Job: take the drive from a clock's intermediate wheel and pass it to the centre wheel, turning once an hour. 300 a year.

Depths are from the inner face of the front plate. The driving wheel has 66 teeth, module 0.4, 25° pressure angle, shift -0.2. It is 1.5 mm thick, from 22.7 to 24.2, and its axis is 15.6 mm away. The ratio is 5.5.

The part rides on the 2.45 mm hand arbor, against a 3.4 mm shoulder at 21.5. It turns with that arbor, except when the owner sets the hands and the arbor slips inside it. It carries the centre wheel, 1 mm thick with a 3.5 mm bore, from 24.9 to 25.9. A bowed leaf spring presses on that wheel with 14 N; its hollow side stands at 26.5 in the middle.

The leaves carry about 4 N, steadily, for decades.

Sixty-six teeth at 5.5 to 1 ask for 12 leaves. They are hobbed at module 0.4 with a shift of +0.2 and shortened tips, 5.5 mm across, and run from 21.5 to 24.9, past both faces of the driving wheel.

The part is a sleeve with a 2.5 mm bore, which leaves little metal: 0.73 mm under the leaves and 0.51 mm in the hub. The hub is 3.52 mm across, so the centre wheel presses on with 0.02 mm of interference and stands against the ends of the leaves. It ends at 26.2, 0.3 mm short of the spring.

The leaves need a hard surface for the steady rubbing, but a thin hub under a press fit should stay tough. So I turn it from case-hardening steel 16MnCr5 and harden only the leaves, about 0.1 mm deep.

The model, in CadQuery:

```python
"""Centre pinion."""

from math import acos, cos, degrees, pi, radians, sin, tan
import cadquery as cq

TIGHT = 0.02
PRESSURE_ANGLE = 25
SHIFT, TOPPED, BACKLASH = 0.2, 0.3, 0.1  # in modules
CENTRE_PINION = (0.4, 12, SHIFT)


def polar(r, angle, origin=(0, 0)):
    return origin[0] + r * cos(radians(angle)), origin[1] + r * sin(radians(angle))


def tip(gear):
    module, count, shift = gear
    return module * (count / 2 + 1 + shift - TOPPED * (count <= 12))


def root(gear):
    module, count, shift = gear
    return module * (count / 2 - 1.25 + shift)


CENTRE_SEAT = 3.5
HAND_BORE = 2.5
CENTRE_LEAVES, CENTRE_HUB = (21.5, 24.9), 26.2


def cut_teeth(body, gear, z0, z1):
    """Cuts involute teeth, the first one on +x."""
    module, count, shift = gear
    angle = radians(PRESSURE_ANGLE)
    base, floor, top = module * count / 2 * cos(angle), root(gear), tip(gear) + 0.02 * module

    def flank(r, side):
        roll = acos(min(base / r, 1))
        half = (pi / 2 - 2 * shift * tan(angle) + BACKLASH) / count - tan(angle) + angle + tan(roll) - roll
        return polar(r, side * degrees(half))

    start = max(base, floor)
    middle = (start + top) / 2
    gap = (
        cq.Workplane("XY", origin=(0, 0, z0))
        .moveTo(*flank(start, 1))
        .threePointArc(flank(middle, 1), flank(top, 1))
        .lineTo(top + module, 0)
        .lineTo(*flank(top, -1))
        .threePointArc(flank(middle, -1), flank(start, -1))
        .lineTo(*flank(floor, -1))
        .lineTo(*flank(floor, 1))
        .close()
        .extrude(z1 - z0)
    )
    gaps = (
        cq.Workplane("XY")
        .polarArray(0, 180 / count, 360, count)
        .eachpoint(lambda loc: gap.val().moved(loc))
    )
    return body.cut(gaps)


def hollow_pinion(gear, leaves, bore, hub):
    hub_diameter, hub_end = hub
    body = (
        cq.Workplane("XY", origin=(0, 0, leaves[0]))
        .circle(tip(gear))
        .extrude(leaves[1] - leaves[0])
        .faces(">Z")
        .workplane()
        .circle(hub_diameter / 2)
        .extrude(hub_end - leaves[1])
        .faces(">Z")
        .workplane()
        .hole(bore)
    )
    return cut_teeth(body, gear, *leaves)


result = hollow_pinion(CENTRE_PINION, CENTRE_LEAVES, HAND_BORE, (CENTRE_SEAT + TIGHT, CENTRE_HUB))
```
